- Visible door-side half of a delivery robot's column; 3,000 a year, indoors.
- Datum: column axis at the floor, x toward the door.
- Skin radius 240 mm at 237 high, 216 at 380, 207 at 595 and 201 at 885, flush with the rear half at x = 0. The rear half's thin lip reaches to x = 3.
- Two 20 mm uprights: front faces at x = 175, y ±62, with 4.5 mm cross holes at 380 and 510 high.
- A black shield and window, 2.4 mm thick, outer radius 204.5, fill a U from 412 up to the door's sill at 620. A camera looks out at 446; its face is at x = 180, its two eyes are at y ±30, and its field is 100 x 75 degrees.
- The door needs an opening about 290 mm wide above the sill. It turns about the column axis inside this half: its radius is 197 mm at 590 high and 193 at 850, where its dome begins, and its screw heads reach 199 at 598.
- Round-ended side strips, 44 x 368, lie across both seams, centred at 595.
- The cap rests at 845 high and has 3.4 mm notches at y ±172. A guest may lean on it with 150 N.

A large double-curved skin with this many seats suits an ABS moulding, and 3,000 a year carries the tool. The wall is 3 mm.

Four hoop ribs, 1.8 mm thick, stiffen it. The upper face of the top one lies at 845 and is the cap's ledge, so part of a guest's lean goes down the shell. Two small keys on it enter the cap's notches and hold its horns in line.

At the seam, the wall is rebated to half its thickness for the rear half's lip. Eight tabs reach behind that half and form a groove with the rebate, so the edges stay flush.

Four cored bosses land on the uprights at the cross holes. Their screws come from behind, and none shows.

Below the door, the wall steps in to a panel of 202 mm radius, just under the shield's inner face. The gate sits there at 520 high. A 10 mm drill removes it, and the shield covers the hole.

The camera's opening is 86 x 26 mm. With the camera's face at x = 180, where it now is, it crops the view: the two eyes share only about 67 of their 100 degrees across, and keep about 62 of 75 in height. An opening for the whole field from there, about 100 x 35 mm, would leave the window a ledge of only 3 mm to be glued to along its top. So the camera plate's designer is asked to set the camera 10 mm further forward, on spacers between it and its plate, with screws 10 mm longer; this must be settled before the shell is made. From x = 190 the whole field takes about 81 x 20 mm at the panel, where the opening has 85 x 25, and the camera stays 3.7 mm clear of the wall.

The model, in CadQuery:

```python
"""Front shell."""

import math
import cadquery as cq

WALL = 3
DRAFT = 1.5
SEAM = 0.5
LAP = 3  # the rear shell's inner half reaches so far into the front shell
SKIRT_R = 245
BODY_Z0, NECK_Z, NECK_R = 237, 900, 201
TAPER, FLARE, FLARE_H = 0.019, 26.4, 88  # the column widens downward and flares out at its foot
RIM_Z, RIM_SLOPE = 885, 12.5  # the white shells' upper edge, at the seam
SHIELD_R = 204.5
SILL_Z = 620
PANEL_R, PANEL_TOP = 202, 582  # sunk panel behind the shield
FRONT_U = [(0, 412), (48, 421), (90, 451), (117, 498), (134, 565), (143, 635), (147, 720), (149, 805), (153, 837), (164, 855), (184, 872)]  # half width, height
FRONT_BEVEL = [(0, 342), (56, 357), (104, 412), (131, 484), (144, 562), (150, 635), (152, 720), (154, 803), (157, 832), (167, 849), (187, 866)]
STRIP_W = 44
STRIP_H = 368
STRIP_Z = 595
SILL_LINE = 0.8  # depth of the V that runs on from the sill to the side strips
LEDGE_Z, KEY_Y, KEY_X0, KEY_X1, KEY_H = 845, 172, 94.5, 103, 8  # the cap stands on the front shell's top ribs, and holds its horns by a key
RIB_T, RIB_DRAFT, RIB_HALF = 1.8, 3, 78
FRONT_RIBS = [(290, 8, 0), (460, 8, 135), (700, 3.5, 160), (LEDGE_Z - RIB_T / 2, 3.5, 160)]  # height, depth, half width left free
SEAM_TAB_ZS, SEAM_TAB_L, SEAM_TAB_W = (320, 385, 795, 830), 8, 3.4  # they reach behind the rear shell
FRONT_GATE_Z = 520
GATE_HOLE = 10
PROFILE = 20
FRONT_UPRIGHT = (165, 62)
SHELL_SCREW_ZS = (380, 510)
SHELL_CORES = (24, 13)
CAMERA_Z = 446


def slope(angle):
    return math.tan(math.radians(angle))


def peg(start, way, length, d, draft=0):
    """A round boss or pin, d across at its start, that widens by its draft."""
    start, way = cq.Vector(start), cq.Vector(way)
    if draft:
        solid = cq.Solid.makeCone(d / 2, d / 2 + length * slope(draft), length, start, way)
    else:
        solid = cq.Solid.makeCylinder(d / 2, length, start, way)
    return cq.Workplane(obj=solid)


def turned(points, angle=360):
    """A profile of (radius, z) revolved about z."""
    return cq.Workplane("XZ").polyline(points).close().revolve(angle, (0, 0, 0), (0, 1, 0))


def half_space(origin, normal):
    """All that lies beyond a plane, on the side of its normal."""
    return cq.Workplane(cq.Plane(origin, normal=normal)).rect(3000, 3000).extrude(1500)


def drafted(x0, x1, width, height, z, corner, draft=DRAFT):
    """A box that has these sizes at x0 and narrows toward x1."""
    less = 2 * abs(x1 - x0) * slope(draft)
    start = cq.Sketch().rect(width, height).vertices().fillet(corner)
    end = cq.Sketch().rect(width - less, height - less).vertices().fillet(corner)
    return (
        cq.Workplane("YZ")
        .placeSketch(
            start.moved(cq.Location(cq.Vector(0, z, x0))),
            end.moved(cq.Location(cq.Vector(0, z, x1))),
        )
        .loft(ruled=True)
    )


def moulding(outside, room, *holes):
    """A moulded piece is its outside, which the cavity forms, less its room, which the core forms, and the holes of slides and drills."""
    part = outside.cut(room)
    for hole in holes:
        part = part.cut(hole)
    return part


def column_r(z):
    return NECK_R + TAPER * (NECK_Z - z) + FLARE * math.exp((BODY_Z0 - z) / FLARE_H)


def column(inset=0.0, below=0):
    """The column's body, inset from its skin; its lower edge slopes down inward for draft."""
    points = [(column_r(z) - inset, z) for z in (BODY_Z0 - below, 260, 290, 330, 380, 440, 520, 620, 720, 830, 940)]
    return (
        cq.Workplane("XZ")
        .spline(points)
        .lineTo(0, points[-1][1] + 20)
        .lineTo(0, points[0][1] - 20)
        .close()
        .revolve(360, (0, 0, 0), (0, 1, 0))
        .rotate((0, 0, 0), (0, 0, 1), 180)
    )


def u_wire(points, lead):
    """A U through points (x, y, z) and their mirror images, shut above; lead spaces the points."""
    whole = [cq.Vector(x, -y, z) for x, y, z in points[:0:-1]] + [cq.Vector(*p) for p in points]
    spaced = [(-y, z) for y, z in lead[:0:-1]] + lead
    parameters = [0.0]
    for a, b in zip(spaced, spaced[1:]):
        parameters.append(parameters[-1] + math.dist(a, b))
    curve = cq.Edge.makeSpline(whole, parameters=parameters)
    first, last = whole[0], whole[-1]
    corners = [last, cq.Vector(last.x, last.y, 1020), cq.Vector(first.x, first.y, 1020), first]
    return cq.Wire.assembleEdges([curve, *(cq.Edge.makeLine(a, b) for a, b in zip(corners, corners[1:]))])


def u_opening(edge, bevel, inset=0.0):
    """A shell's U-shaped opening with the bevel round it."""
    edge_in = [(y * (1 + inset / 135), z - inset) for y, z in edge]
    low = [(math.sqrt((min(SHIELD_R, column_r(z) - 1.5) - inset) ** 2 - y * y), y, z) for y, z in edge_in]
    high = [(math.sqrt((column_r(z) + 0.6 - inset) ** 2 - y * y), y, z) for y, z in bevel]
    rows = [[(30, y, z) for y, z in edge_in], low, high, [(300, y, z) for y, z in bevel]]
    return cq.Workplane(obj=cq.Solid.makeLoft([u_wire(row, edge) for row in rows], True))


def hoop_rib(z, depth, free):
    """A rib round the inside of a shell; it leaves out the door's opening."""
    root, flank = column_r(z) - WALL, slope(RIB_DRAFT)
    half = [(root + 1, RIB_T / 2 + flank), (root - depth, RIB_T / 2 - depth * flank)]
    profile = [(r, z + h) for r, h in half] + [(r, z - h) for r, h in half[::-1]]
    rib = turned(profile, 2 * RIB_HALF).rotate((0, 0, 0), (0, 0, 1), -RIB_HALF)
    if free:
        rib = rib.cut(drafted(0, 300, 2 * free + 10, 60, z, 1))
    return rib


def blade(plan, side, z, root, tip):
    """A tab that crosses the side seam, from its plan; root and tip: (x, height)."""
    flanks = [(x, z + way * h / 2) for way, (x, h) in ((1, root), (1, tip), (-1, tip), (-1, root))]
    return (
        cq.Workplane("XZ")
        .polyline(flanks)
        .close()
        .extrude(SKIRT_R, both=True)
        .intersect(cq.Workplane("XY").polyline([(x, side * y) for x, y in plan]).close().extrude(RIM_Z))
        .intersect(cq.Workplane("XY").circle(column_r(z) - WALL / 2).extrude(RIM_Z))
    )


def seam_tab(z, side):
    """With the lap it forms a groove for the rear shell's edge."""
    wall, heel, root = column_r(z + RIB_T) - WALL, LAP + 0.3, 44
    plan = [(-SEAM_TAB_L, wall - SEAM_TAB_W), (root, wall - SEAM_TAB_W - 0.8), (root, wall + 1), (heel, wall + 1), (heel, wall - 0.1), (0, wall - 0.15), (-SEAM_TAB_L, wall - 0.8)]
    return blade(plan, side, z, (root, RIB_T + 0.6), (-SEAM_TAB_L, RIB_T - 0.5))


seat = FRONT_UPRIGHT[0] + PROFILE / 2
tabs = [seam_tab(z, side) for z in SEAM_TAB_ZS for side in (1, -1)]
line = column_r(SILL_Z) - SILL_LINE

panel = turned([(0, 380), (PANEL_R, 380), (PANEL_R, PANEL_TOP), (0, PANEL_TOP + 20)]).rotate((0, 0, 0), (0, 0, 1), 180)
opening = u_opening(FRONT_U, FRONT_BEVEL).cut(panel)

outside = (
    column()
    .cut(half_space((SEAM / 2, 0, 0), (-1, 0, 0)))
    .cut(half_space((0, 0, RIM_Z), (slope(RIM_SLOPE), 0, 1)))
    .cut(opening)
    .cut(drafted(210, 185, 86, 26, CAMERA_Z, 6, 3))  # the camera looks through here; to see its whole field, its face must come forward to x = 190
    .cut(turned([(line, SILL_Z), (line + 3, SILL_Z - 3), (line + 3, SILL_Z + 3)]))
)
for tab in tabs:
    outside = outside.union(tab)

backing = (
    u_opening(FRONT_U, FRONT_BEVEL, WALL)
    .cut(half_space((150, 0, PANEL_TOP + 3), (-0.05, 0, 1)))
    .cut(peg((0, 0, 300), (0, 0, 1), 400, 2 * (PANEL_R - WALL)).rotate((0, 0, 0), (0, 0, 1), 180))
)
rebate = column(WALL / 2, 5).cut(half_space((LAP + 0.3, 0, 0), (1, 0, 0)))
strip = (
    cq.Workplane("XZ", origin=(0, 400, STRIP_Z))
    .slot2D(STRIP_H + 2 * 0.25, STRIP_W + 2 * 0.25, 90)
    .extrude(800)
)

room = column(WALL, 8).cut(backing).union(rebate).union(strip)
for rib in tabs + [hoop_rib(*rib) for rib in FRONT_RIBS]:
    room = room.cut(rib)
key = drafted(KEY_X1, KEY_X0, RIB_T, KEY_H + 1, LEDGE_Z + (KEY_H - 1) / 2, 0.3)
for side in (1, -1):
    room = room.cut(key.translate((0, side * KEY_Y, 0)))
for z, core in zip(SHELL_SCREW_ZS, SHELL_CORES):  # cored bosses for M4 inserts, screwed from behind through the uprights
    for y in (FRONT_UPRIGHT[1], -FRONT_UPRIGHT[1]):
        room = (
            room.cut(peg((seat, y, z), (1, 0, 0), 30, 9, 0.7))
            .union(peg((seat, y, z), (1, 0, 0), 8.5, 5))
            .union(peg((seat, y, z), (1, 0, 0), core, 4.8, -0.7))
        )

result = moulding(outside, room, peg((PANEL_R + 1, 0, FRONT_GATE_Z), (-1, 0, 0), 2 * WALL, GATE_HOLE))
```
